A servo motor drives a toothed belt and needs a sliding mount to fit and tension it. Origin: the motor's nominal axis, +y away from the belt's other pulley.

The mount lies in an 8 mm deep bed in a plate 176 mm wide. The bed is open at both sides, has a step at y = −74 and ends at the plate's edge at y = 81. Four M8 threads in the bed stand at x = ±74, y = ±42. The motor has a 110 mm spigot, 3.5 mm high, a flange 13 mm thick, and takes four M8 x 20 screws on a 130 mm circle at 45°. It must move 6 mm toward the other pulley to take the belt, and 2 mm out to tension it. The belt then pulls with up to 750 N. Occasional splashes. 1,000 a year.

Everything here is flat, so I laser cut it from 8 mm S235, tap it and powder coat it. That thickness fills the bed flush and gives the motor's screws, which reach 7 mm past its flange, thread for their whole reach.

The powder must be masked off the back, the motor's seat and the strips under the clamping screws' heads. Coat squeezed there creeps, the screws lose their clamp and the belt goes slack. The threads and the spigot's hole are plugged too, so that they keep their size. Once the belt is tensioned and the screws are tight, the steel still bare beside their heads gets a brush of paint, or the splashes would rust it.

The outline is 176 mm wide and runs from y = −66 to 78. Moved 6 mm in, it stays 2 mm off the step, where a lever finds a hold to push it out. Moved 2 mm out, it ends 1 mm inside the plate's edge.

Four slots of 17 x 9 mm take the M8 clamping screws. They sit 2 mm further out than the threads, because the travel is 6 mm one way and 2 the other. Against 750 N each screw needs only 750 / (4 x 0.12) = 1.6 kN of clamp.

The spigot's hole is 110.3 mm, as cut. The belt's tension makes up for the play, so it needn't be bored.

CAD program (FreeCAD, mm):

```python
"""Motor slide."""

import math
import FreeCAD as App
import Part
from FreeCAD import Vector

CLEAR = {3: 3.4, 4: 4.5, 5: 5.5, 6: 6.6, 8: 9, 10: 11, 12: 13.5, 16: 17.5, 20: 22, 24: 25}


def polar(radius, angle):
    return radius * math.cos(math.radians(angle)), radius * math.sin(math.radians(angle))


def ring(count, circle, first=0):
    return tuple(polar(circle / 2, first + 360 * k / count) for k in range(count))


def corners(wide, high):
    return tuple((i * wide / 2, k * high / 2) for i, k in ((1, 1), (-1, 1), (-1, -1), (1, -1)))


def rounded(long, wide, thick, radius, x=0, y=0):
    """A plate from z = 0 to thick, centred on x, y, with round corners."""
    box = Part.makeBox(long, wide, thick, Vector(x - long / 2, y - wide / 2, 0))
    return box.makeFillet(radius, [e for e in box.Edges if e.BoundBox.ZLength > thick / 2])


def slot(long, wide, rise, x, y):
    """A slot along y, up from z = 0."""
    r = wide / 2
    h = long / 2 - r
    a, b = Vector(x + r, y - h, 0), Vector(x + r, y + h, 0)
    c, d = Vector(x - r, y + h, 0), Vector(x - r, y - h, 0)
    wire = Part.Wire([
        Part.LineSegment(a, b).toShape(),
        Part.Arc(b, Vector(x, y + h + r, 0), c).toShape(),
        Part.LineSegment(c, d).toShape(),
        Part.Arc(d, Vector(x, y - h - r, 0), a).toShape(),
    ])
    return Part.Face(wire).extrude(Vector(0, 0, rise))


# A servo motor: flange face at z = 0, shaft along +z, sockets on +x.
SMALL = {"spigot": 110, "circle": 130, "screw": 8}

CASE_WIDE = 176

SLACKEN, TAKE_UP, SLIDE_THICK, SLIDE_SPOTS = 6, 2, 8, corners(148, 84)
SLIDE_SHIFT = (SLACKEN - TAKE_UP) / 2

plate = rounded(CASE_WIDE, 144, SLIDE_THICK, 14, y=6)

cuts = [Part.makeCylinder((SMALL["spigot"] + 0.3) / 2, SLIDE_THICK)]
for x, y in ring(4, SMALL["circle"], 45):
    cuts.append(Part.makeCylinder(SMALL["screw"] / 2, SLIDE_THICK, Vector(x, y, 0)))
for x, y in SLIDE_SPOTS:
    cuts.append(slot(CLEAR[8] + SLACKEN + TAKE_UP, CLEAR[8], SLIDE_THICK, x, y + SLIDE_SHIFT))

result = plate.cut(cuts)
Part.show(result)
```
